In a stacker's mast, a hydraulic ram pushes a crosshead upward. The piston normally ends the stroke inside the cylinder. This part is the back-up that catches the crosshead if that fails.

- It hangs from the underside of the mast's top plate, on the ram's axis.
- The top plate is S235, 15.88 mm thick and 120 mm wide, with a bar 19 mm wide and 22 mm high welded under its front edge, away from the forks. The nearest screws that hold it down on the two uprights are 556 mm apart.
- At the end of the normal stroke, the crosshead's flat top is 90 mm below that underside. The stop must not touch it there, but must catch it within a further 10 mm.
- The flat is 72 mm long and 34.6 mm wide. A 26 mm screw recess in its middle can't take load.
- A guard on the crosshead rises round the stop; its hole is 46.3 mm wide.
- The ram can push with 36.5 kN at the relief valve's pressure.
- 200 are needed a year.

A plain round bar does this job: it is loaded only in compression, and it needs no aligning as the guard's hole comes up round it. I saw it from 41.275 mm S235 bar and weld it under the top plate.

The length is 85 mm. That leaves 5 mm to the crosshead at the end of the normal stroke, so the piston always stops first, and if it fails to, the crosshead meets the bar 5 mm further up.

The diameter has two limits. It must reach well past the 26 mm recess, and it must pass the 46.3 mm hole, where it leaves 2.5 mm all round. The bar overhangs the narrow flat a little at two sides. About 700 mm² still bears, so 36.5 kN gives some 52 MPa, far below yield. Nothing on it needs turning.

The top plate alone can't hold that push. 36.5 kN in the middle of 556 mm bends it with 5.1 kN m, which is some 740 MPa even with the bar under its front edge, against a yield of 235 MPa. It would fold upward, and the crosshead would not be caught within 10 mm. So I ask the top plate's designer for a rib: a 63.5 x 19.05 mm S235 bar, 500 mm long, welded on edge along its top, over the ram's axis and between the uprights. It leaves the plate's underside as it is, so the stop keeps its 85 mm. Plate and rib together then see some 176 MPa and give 0.4 mm, so the crosshead is held after about 5.4 mm.

CAD program (CadQuery, mm):

```python
"""Ram stop. Its origin is the middle of its lower end, which meets the crosshead; its upper end, at z = 85, is welded to the top plate."""

import cadquery as cq

MAST_TOP = 1903
FORK_LOW, FORK_TOP, STROKE = 85, 150, 760
RAISED = FORK_TOP - FORK_LOW  # the forks carry the pallet just clear of the floor
SHEAVE_Z = 1031 + RAISED / 2
CROSSHEAD_FLAT = 22
RAM_STOP_D, RAM_STOP_Z = 41.275, SHEAVE_Z + CROSSHEAD_FLAT - RAISED / 2 + STROKE + 5  # the piston meets the gland first

result = cq.Workplane("XY").circle(RAM_STOP_D / 2).extrude(MAST_TOP - RAM_STOP_Z)
```
